We need the lower tie between the front of a welding machine's base and its column. Heights count from the floor. The front rail is steel tube, 70 wide and 50 high with a 4 mm wall, and lies from 105 to 155. The column's front face stands 760 mm behind the rail's rear face; the column is 150 square with a 6 mm wall and begins at 105. A second tie runs 534 mm higher, centre to centre.

When both guns weld at full force, far out, they tip the column back. Its foot then pushes forward on this tie with up to 26 kN. Nothing may hang below 105, where a pallet truck goes in. The base is welded and painted, and stands indoors. We build 60 a year.

This is a strut, 760 mm long and pushed from the end. I use the front rail's own tube, 70 x 50 x 4 in S235, laid flat. It meets the rail flush at top and bottom, where the rail's rounded corners leave a groove, 6 mm wide at its mouth, that the weld must fill. The shop saws both from one stock size.

The section has about 870 mm2, so 26 kN gives 30 MPa. Buckling is far off: at this length the tube would yield, at about 200 kN, long before it buckled. A thinner wall would also do, but would be one more tube to stock and harder to weld to the column's 6 mm wall.

Both ends are sawn square, with no holes or copes. It is welded in and painted with the base.

The model, in build123d:

```python
"""Lower spine. x runs from the front rail's rear face to the column; z = 0 is the tube's middle, 130 above the floor."""

from build123d import *

LOW = (Align.CENTER, Align.CENTER, Align.MIN)
CUT = Mode.SUBTRACT
DRILL_POINT = 0.3  # length of a 118 degree point, in diameters


def core_of(bore):
    """The tap drill, and how deep it goes."""
    return round(bore.d - bore.pitch, 1), bore.depth + (0 if bore.through else 1.5 if bore.flat else 1.7) * bore.pitch


LEG = 70
BASE_FRONT = -265
RAIL_H, RAIL_WALL = 50, 4
COLUMN = 150
COLUMN_X = 640
SPINE_L = COLUMN_X - COLUMN / 2 - BASE_FRONT - LEG


def facing(at, way, x=None):
    """A place whose z points that way."""
    return Plane(origin=at, x_dir=x, z_dir=way).location


def peg(at, way, d, length, mode=Mode.ADD):
    with Locations(facing(at, way)):
        Cylinder(d / 2, length, align=LOW, mode=mode)


def pad(plane, width, height, radius, length, mode=Mode.ADD):
    """A rounded rectangle, extruded."""
    with BuildSketch(plane) as outline:
        RectangleRounded(width, height, radius)
    extrude(outline.sketch, amount=length, dir=plane.z_dir, mode=mode)


def tube_radius(wall):
    return 1.6 * wall


def box_tube(plane, width, height, wall, length):
    pad(plane, width, height, tube_radius(wall), length)
    pad(plane, width - 2 * wall, height - 2 * wall, tube_radius(wall) - wall, length, CUT)


def drill(bores):
    for bore in bores:
        d, depth = core_of(bore) if bore.pitch else (bore.d, bore.depth)
        peg(bore.at, bore.way, bore.d, bore.depth, CUT)
        if not bore.through:
            with Locations(facing(bore.at, bore.way)):
                Cylinder(d / 2, depth, align=LOW, mode=CUT)
                if not bore.flat:
                    with Locations((0, 0, depth)):
                        Cone(d / 2, 0, DRILL_POINT * d, align=LOW, mode=CUT)


length = SPINE_L
holes = ()

with BuildPart() as tube:
    box_tube(Plane.YZ, LEG, RAIL_H, RAIL_WALL, length)
    drill(holes)

result = tube.part
```
